- A two-armed lever at a robot's elbow. It passes the turret's attitude from a levelling link to a rod, which keeps the tool flange level.
- Datum: the elbow's axis, u rearward, v up. The lever stands to the right of the arm, seen from behind.
- Hub: a 55.96 mm pilot, six M4 on a 66 circle. A cap clamps on the other face, 15 mm away.
- Link pin at (98, 98): a flange 41.96 across that must sit 4 deep, with four M5 threads on a 30 circle.
- Rod pin at (−122, 94): an 11.96 mm pilot and a 40 mm flange, with six M4 threads on a 30 circle.
- Both pins stand on the face towards the arm, and their screws come from the other.
- These positions repeat those on turret and wrist; an error tilts the tool.
- Load: about 210 N at either pin at rest, more when accelerating.
- Oil mist; 300 a year.

Position is what this lever is for, so the hub's bore and both pin seats are cut in one set-up, in a laser blank of 6061-T6. The cap and hub fix its thickness at 15 mm.

Strength is no concern. Halfway along the rod's arm the section is about 40 × 15 mm, and 210 N × 77 mm ÷ 4000 mm³ = 4 N/mm². That leaves plenty for acceleration.

Each end follows its pin. The link's eye has 26 mm radius, which leaves 5 mm of wall round the 42 mm recess. The rod's eye has 22 mm radius, just beyond the pin's flange, and its arm tapers towards it. Where the arms meet the hub and the rod's eye, the corners are filleted with 25 mm radius.

The pins' screws are counterbored from the outer face: 5 mm deep for the M5, and for the M4 deep enough to leave 5.5 mm under the head.

The part in CadQuery (millimetres):

```python
"""Bell crank. Its inner face, which carries both pins, is the top."""

from math import acos, atan2, cos, degrees, hypot, radians, sin
import cadquery as cq

LUG = (98, 98)  # levelling pin from the shoulder, and from the elbow
ROD_ARM = (-122, 94)  # rod pin from the wrist pivot, and from the elbow
CLEAR = {3: 3.4, 4: 4.5, 5: 5.5, 6: 6.6, 8: 9, 10: 11}
COUNTERBORE = {3: 6.5, 4: 8, 5: 10, 6: 11, 8: 15, 10: 18}
LEAD_IN = 0.5
LUG_R = 26
PIN_FLANGE = 42
PIN_RECESS = 4
PIN_SCREWS = (4, 30)
PIN_VENT = 8
BELL_PIN_SINK = 5
ELBOW_CAP_SCREWS = (6, 66)
BELL_T = 15
BELL_PILOT = 56
BELL_HUB_R = 42
BELL_FILLET = 25
BELL_ROOT_R, BELL_NECK_R, BELL_EYE_R = 28, 12, 22  # the arm that carries the rod
ROD_PIN_PILOT = 12
ROD_PIN_SCREWS = (6, 30, 90)


def polar(radius, angle, centre=(0, 0)):
    return centre[0] + radius * cos(radians(angle)), centre[1] + radius * sin(radians(angle))


def ring(count, circle, first=0, centre=(0, 0)):
    """The places of a bolt circle."""
    return [polar(circle / 2, first + 360 * k / count, centre) for k in range(count)]


def belt(centre, radius, other, other_radius):
    """The four points at which two lines touch two circles, counter-clockwise."""
    du, dv = other[0] - centre[0], other[1] - centre[1]
    along, wrap = degrees(atan2(dv, du)), degrees(acos((radius - other_radius) / hypot(du, dv)))
    return [polar(radius, along - wrap, centre), polar(other_radius, along - wrap, other), polar(other_radius, along + wrap, other), polar(radius, along + wrap, centre)]


def near(point):
    """Selects the vertex of a sketch that lies nearest to a point."""
    return cq.selectors.NearestToPointSelector((*point, 0))


def counterbored(places, size, sink, through):
    """Screw holes to cut, with their heads sunk into the bottom face."""
    holes = cq.Workplane("XY").pushPoints(places).circle(CLEAR[size] / 2).extrude(through)
    heads = cq.Workplane("XY").pushPoints(places).circle(COUNTERBORE[size] / 2).extrude(sink)
    return holes.union(heads)


outline = cq.Sketch().circle(BELL_HUB_R)
for root, eye, neck, radius in ((BELL_HUB_R, LUG, LUG_R, LUG_R), (BELL_ROOT_R, ROD_ARM, BELL_NECK_R, BELL_EYE_R)):
    points = belt((0, 0), root, eye, neck)
    outline = outline.polygon(points + points[:1]).push([eye]).circle(radius).reset()
outline = (
    outline.clean()
    .vertices(
        near((-BELL_FILLET / 2, BELL_HUB_R + 5))
        + near((-BELL_HUB_R, 0))
        + near(polar(BELL_EYE_R, 0, ROD_ARM))
        + near(polar(BELL_EYE_R, -80, ROD_ARM))
    )
    .fillet(BELL_FILLET)
    .reset()
)

bell = cq.Workplane("XY").placeSketch(outline).extrude(BELL_T)

# bores and cap screws, from the top face
bell = (
    bell.faces(">Z").workplane(origin=(0, 0, 0))
    .hole(BELL_PILOT)
    .pushPoints(ring(*ELBOW_CAP_SCREWS)).hole(CLEAR[4])
    .pushPoints([LUG]).cboreHole(PIN_VENT, PIN_FLANGE, PIN_RECESS)
    .pushPoints([ROD_ARM]).hole(ROD_PIN_PILOT)
)

# lead-ins of the seats
seats = (BELL_PILOT / 2, PIN_FLANGE / 2, ROD_PIN_PILOT / 2)
bell = (
    bell.faces(">Z").edges("%CIRCLE")
    .filter(lambda e: any(abs(e.radius() - r) < 1e-3 for r in seats))
    .chamfer(LEAD_IN)
)

# the screws of both pins come from behind
bell = bell.cut(counterbored(ring(*PIN_SCREWS, centre=LUG), 5, BELL_PIN_SINK, BELL_T))
bell = bell.cut(counterbored(ring(*ROD_PIN_SCREWS, centre=ROD_ARM), 4, BELL_T - 5.5, BELL_T))

result = bell
```
